Needed: 300 a year of the transparent, water-jacketed body of a stirred culture vessel. Heights are from the underside of its flange, by which it hangs.

1. Holds 10 L of culture plus at least 2 L of gas, with a volume scale.
2. The support is a soft pad, 206 to 230 mm in diameter, with a sleeve made for a 200 mm neck and a 5 mm corner radius.
3. A lid seals on top with an O-ring between 201 and 211 mm diameter, pressed down with 5 kN. Its screws leave 246 mm free between them.
4. A cage of 184 mm diameter is lowered in. Other inserts reach 460 mm below the rim at 47 mm radius.
5. The stand leaves 260 mm between its sides and 501 mm down to its foot. Hoses can leave 18° to 52° either side of the rear.
6. Jacket connections: GL18.
7. 0.5 bar in vessel or jacket; steam at 121 °C, vented.

Steam, a clear view and hot water behind a cold culture point to borosilicate 3.3, lathe-worked from tube and annealed. Lathe work wants even walls and round corners, so vessel and jacket both have 5 mm walls.

A 190 mm bore, 470 mm deep with a dished floor, holds 12.9 L and clears the cage by 3 mm a side. A 2.5 mm bevel at the mouth leads the cage in. The jacket is 250 mm outside and ends 495 mm below the flange, clear of the stand's foot. At 0.5 bar its straight wall sees 0.05 × 120 / 5 = 1.2 MPa; floor and shoulder see more and need a pressure test.

The flange is 230 x 13 mm, its top ground for the O-ring. Seal and pad lie almost over each other: 7.7 N/mm × 6 mm of offset leaves a couple of 46 N mm/mm, which twists the flange and bends the neck under it. Reckoned as a long shell, the neck takes about 29 N mm/mm at the flange and 20 at the end of the 5 mm corner radius: 6 × 20 / 5² = 4.8 MPa from the lid's screws alone. 0.5 bar in the vessel also presses the glass down with 0.05 × π/4 × 206² = 1.7 kN, or 2.6 N/mm, about 11 mm inside the pad's middle: 29 N mm/mm more, while the seal may keep nearly all of its 5 kN. The 20 then grows to 20 × 75 / 46 = 33, and with 0.5 MPa of straight pull the neck sees up to 6 × 33 / 5² + 0.5 = 8.4 MPa, over the 7 MPa that is usual for this glass.

So the flange as drawn is too thin for 0.5 bar in the vessel. It must be 20 mm thick, built upward with the floor left where it is, and the lid's screws 7 mm longer. Reckoned in the same way, the neck then takes 21 N mm/mm at the end of the corner radius: 6 × 21 / 5² + 0.5 = 5.5 MPa.

Water enters low at 35° to one side of the rear and leaves high at 25° to the other. Litre ticks from 1 to 9 are fired onto the jacket; the 10 L level lies above it.

The model, in FreeCAD:

```python
"""Vessel. z = 0 is the underside of the stand's foot, 504.6 mm below the flange's underside; the rear is toward +x."""

import FreeCAD as App
import Part
from FreeCAD import Vector
from math import asin, cos, degrees, pi, radians, sin, tan

FORK_TOP = 502
CUSHION_SET = 2.6
BORE, WALL, JACKET_D, DEPTH = 190, 5, 250, 470
FLANGE_D, FLANGE_T, MOUTH_BEVEL = 230, 13, 2.5  # the bevel leads the cage in
FLANGE_Z = FORK_TOP + CUSHION_SET
RIM_Z = FLANGE_Z + FLANGE_T
CROWN_R, KNUCKLE_R = 160, 30  # the dished bottom, inside
JACKET_FLOOR, JACKET_CROWN_R, JACKET_KNUCKLE_R = 10, 300, 55
SHOULDER_Z, SHOULDER_RISE, SHOULDER_R = 396, 12, 20
NOZZLES = [(-35, 52, 100, 152), (25, 378, 112, 160)]  # inlet and outlet: bearing, height, radius of root and of tip
NOZZLE_D, NOZZLE_BORE = 16, 11
GL_D = 17.8
GL_LENGTH = 17
LITRES, MARK_LENGTHS, MARK_WIDTH, MARK_DEPTH = 9, (48, 35), 1, 0.25  # the ticks are fired on, and drawn sunk
ORIGIN, AXIS = Vector(0, 0, 0), Vector(0, 0, 1)


def polar(r, angle):
    return r * cos(radians(angle)), r * sin(radians(angle))


def polyline(*points):
    """Straight edges through (radius, z) points."""
    return Part.makePolygon([Vector(x, 0, z) for x, z in points]).Edges


def fillet_polyline(points, radii):
    """Edges through (radius, z) points, with a radius for each inner corner."""
    corners = [Vector(x, 0, z) for x, z in points]
    edges, start = [], corners[0]
    for before, corner, after, r in zip(corners, corners[1:], corners[2:], radii):
        u, v = (before - corner).normalize(), (after - corner).normalize()
        half = u.getAngle(v) / 2
        first, last = corner + u * (r / tan(half)), corner + v * (r / tan(half))
        middle = corner + (u + v).normalize() * (r / sin(half) - r)
        edges += [Part.LineSegment(start, first).toShape(), Part.Arc(first, middle, last).toShape()]
        start = last
    return edges + [Part.LineSegment(start, corners[-1]).toShape()]


def center_arc(x, z, r, start, end):
    points = []
    for angle in (start, (start + end) / 2, end):
        dx, dz = polar(r, angle)
        points.append(Vector(x + dx, 0, z + dz))
    return Part.Arc(*points).toShape()


def dished(d, floor, crown, knuckle, out=0):
    """Draws a dished bottom, or the face that lies further out by so much, and gives its edges and its upper end."""
    turn = degrees(asin((d / 2 - knuckle) / (crown - knuckle)))
    top = floor + crown - (crown - knuckle) * cos(radians(turn))
    edges = [center_arc(0, floor + crown, crown + out, -90, turn - 90),
             center_arc(d / 2 - knuckle, top, knuckle + out, turn - 90, 0)]
    return edges, (d / 2 + out, top)


def make_face(edges):
    return Part.Face(Part.Wire(edges))


def glass_sections(rim=RIM_Z):
    """Half sections of the outside, of the culture room and of the jacket's room."""
    neck, jacket, flange, under = BORE / 2 + WALL, JACKET_D / 2, FLANGE_D / 2, SHOULDER_Z - 3
    inner, outer = (BORE, RIM_Z - DEPTH, CROWN_R, KNUCKLE_R), (JACKET_D, JACKET_FLOOR, JACKET_CROWN_R, JACKET_KNUCKLE_R)

    bottom, end = dished(*outer)
    outside = make_face(
        bottom
        + fillet_polyline([end, (jacket, SHOULDER_Z), (neck, SHOULDER_Z + SHOULDER_RISE), (neck, FLANGE_Z),
                           (flange, FLANGE_Z), (flange, rim), (0, rim)], [SHOULDER_R, 8, WALL, 1.5, 1.5])
        + polyline((0, rim), (0, JACKET_FLOOR)))

    bottom, end = dished(*inner)
    room = make_face(
        bottom
        + polyline(end, (BORE / 2, rim - MOUTH_BEVEL), (BORE / 2 + MOUTH_BEVEL + 1, rim + 1), (0, rim + 1), (0, RIM_Z - DEPTH)))

    bottom, end = dished(*outer, -WALL)
    ceiling, ceiling_end = dished(*inner, WALL)
    water = make_face(
        bottom
        + fillet_polyline([end, (jacket - WALL, under), (neck, under + 0.8 * SHOULDER_RISE), ceiling_end],
                          [SHOULDER_R - WALL, WALL])
        + ceiling[::-1]
        + polyline((0, RIM_Z - DEPTH - WALL), (0, JACKET_FLOOR + WALL)))
    return outside, room, water


def nozzle_outline(length):
    return [(NOZZLE_D, 0), (NOZZLE_D, length - GL_LENGTH - 1), (GL_D, length - GL_LENGTH), (GL_D, length - 1), (NOZZLE_D, length)]


def make_nozzle(length):
    points = [(0, 0)] + [(d / 2, z) for d, z in nozzle_outline(length)] + [(0, length), (0, 0)]
    return make_face(polyline(*points)).revolve(ORIGIN, AXIS, 360)


def litre_marks(full):
    """Height and half length of each tick of the scale, from the room's own volume."""
    return [(round(RIM_Z + 1 - (full - litres * 1e6) / (pi * BORE**2 / 4), 1), MARK_LENGTHS[litres % 2] / 2) for litres in range(1, LITRES + 1)]


outside, room, water = [face.revolve(ORIGIN, AXIS, 360) for face in glass_sections()]
vessel = outside
for angle, z, root, tip in NOZZLES:
    base, direction = Vector(*polar(root, angle), z), Vector(*polar(1, angle), 0)
    nozzle = make_nozzle(tip - root)
    nozzle.Placement = App.Placement(base, App.Rotation(AXIS, direction))
    vessel = vessel.fuse(nozzle).cut(Part.makeCylinder(NOZZLE_BORE / 2, tip - root, base, direction))
vessel = vessel.cut(room).cut(water)

for z, half in litre_marks(room.Volume):
    arc = degrees(asin(2 * half / JACKET_D))
    r0, r1 = JACKET_D / 2 - MARK_DEPTH, JACKET_D / 2 + MARK_DEPTH
    z0, z1 = z - MARK_WIDTH / 2, z + MARK_WIDTH / 2
    tick = make_face(polyline((r0, z0), (r1, z0), (r1, z1), (r0, z1), (r0, z0))).revolve(ORIGIN, AXIS, 2 * arc)
    vessel = vessel.cut(tick.rotated(ORIGIN, AXIS, 180 - arc))

result = vessel.removeSplitter()
Part.show(result)
```
